- Closes a toy's slide-in battery case for good, over a lithium cell.
- Datum: underside of the tray; y from its inner end (mm).
- Tray: ABS, rim at height 9.4, outline 27.6 x 67 with small bevelled corners, walls 0.9.
- Rails in the craft leave height up to 10.7.
- Cell: 25 wide, top at 8.9, y 6 to 47.5.
- Connector at the inner end: 8.6 wide, top at 6.5; it must not lift. It sits in a notch in the tray's end wall, at least 8.7 wide and open at the rim.
- The tray's catch is a flexible tongue, 18 wide, with its top at 1.2 and its free end at y 65. Stop it once that end has risen 2.2; a thumb may press on with 15 N.
- 50,000 a year.

Nobody should open a lithium pack, so the lid is welded on by ultrasound. That calls for the tray's own plastic, ABS. A ridge 0.5 mm wide and 0.3 high runs under the edge and melts first. It is left out at the connector, where the rim is notched.

The plate is 1 mm thick, so the case ends at 10.4 and clears the rails by 0.3 mm. Lips 1.4 mm deep locate it in the tray with 0.1 mm play sideways and toward either end. The side lips stand beyond the cell's ends, since the cell leaves too little room beside it. Toward the inner end the tray's bevels stop the inner side lips, which therefore begin at y 1.6. Lips that began at y 2 would let the lid slide 0.5 mm that way; the ridge's crest, 0.45 mm in from the edge, would then miss the 0.9 mm rim at both ends.

Two ribs hang 6 mm down over the tongue's free end and meet it at height 3.4, which is its 1.2 plus the allowed 2.2. They are close to the welded tail edge, so the thumb's force has a short way to the wall. Another rib reaches 2.9 mm down to the top of the connector and keeps it seated.

The model, in CadQuery:

```python
"""Battery lid. z = 0 is the plate's underside, on the tray's rim at height 9.4; the case's inner end is at y = -15."""

from math import atan2, degrees, radians, sin, tan
import cadquery as cq

WALL, STOUT = 0.9, 1  # the tray's walls and floor, and the lid's plate
DRAFT = 0.6  # degrees, on ribs and lips
TAIL_Y = 52
CASE_W, CASE_H, CASE_Y, LID_T, LIP_T = 27.6, 10.4, (-15, TAIL_Y), STOUT, 1.2
WELD_RIDGE = (0.5, 0.3)  # the lid's energy director: width and height
LATCH_T = 1.2
LATCH_Y = (31, 50)
LATCH_LIFT = 6.6
BARB_W = 8
JACK = (8.6, 4.6, 5.6)


def ribs(centres, width, length, tip):
    """Blocks of this size at their tips, which grow toward their roots on the plate."""
    grow = abs(tip) * tan(radians(DRAFT))
    return (
        cq.Workplane("XY")
        .pushPoints(centres)
        .rect(width + 2 * grow, length + 2 * grow)
        .extrude(tip, taper=DRAFT)
    )


CASE = [(CASE_W / 2 - 1, CASE_Y[1]), (CASE_W / 2, CASE_Y[1] - 1), (CASE_W / 2, CASE_Y[0] + 1.2), (CASE_W / 2 - 1.2, CASE_Y[0])]
OUTLINE = CASE + [(-x, y) for x, y in reversed(CASE)]
TRAY_H = CASE_H - LID_T


def weld_ridge():
    """The energy director under the lid's edge. It is drawn into the tray's rim, into which the ultrasonic weld melts it."""
    width, height = WELD_RIDGE
    slope = degrees(atan2((width - 0.06) / 2, height))
    outer = (
        cq.Workplane("XY")
        .polyline(OUTLINE).close()
        .offset2D(-(WALL - width) / 2, "intersection")
        .extrude(-height, taper=slope)
    )
    inner = (
        cq.Workplane("XY", origin=(0, 0, -height))
        .polyline(OUTLINE).close()
        .offset2D(-(WALL + 0.06) / 2, "intersection")
        .extrude(height, taper=slope)
    )
    jack_gap = cq.Workplane("XY", origin=(0, CASE_Y[0], 0)).box(JACK[0] + 1, JACK[1], 2, centered=(True, False, True))
    return outer.cut(inner).cut(jack_gap)


def make_battery_lid():
    """Closed over the cell."""
    inner, lip = CASE_W / 2 - WALL - 0.1, -1.4
    lid = (
        cq.Workplane("XY")
        .polyline(OUTLINE).close()
        .extrude(LID_T - 0.3, taper=degrees(atan2(0.02, LID_T - 0.3)))
        .faces(">Z").wires().toPending()
        .extrude(0.3, taper=degrees(atan2(0.3 - 0.02, 0.3)))
    )
    lid = lid.union(weld_ridge())
    # lips that locate it for welding, the inner two also against the tray's bevels
    corners = [(s * (inner - LIP_T / 2), y + 3.5 / 2) for s in (1, -1) for y in (CASE_Y[0] + 1.6, CASE_Y[1] - 9)]
    lid = lid.union(ribs(corners, LIP_T, 3.5, lip))
    lid = lid.union(ribs([(0, CASE_Y[1] - WALL - 0.1 - LIP_T / 2)], 12, LIP_T, lip))
    stop = LATCH_T + (LATCH_Y[1] - LATCH_Y[0]) * sin(radians(LATCH_LIFT)) - TRAY_H  # two ribs stop the latch before a thumb can break it
    lid = lid.union(ribs([(x, LATCH_Y[1] - 0.6) for x in (BARB_W / 2, -BARB_W / 2)], LIP_T, 2.8, stop))
    return lid.union(ribs([(0, CASE_Y[0] + 0.1 + LIP_T / 2)], JACK[0], LIP_T, WALL + JACK[2] - TRAY_H))


result = make_battery_lid()
```
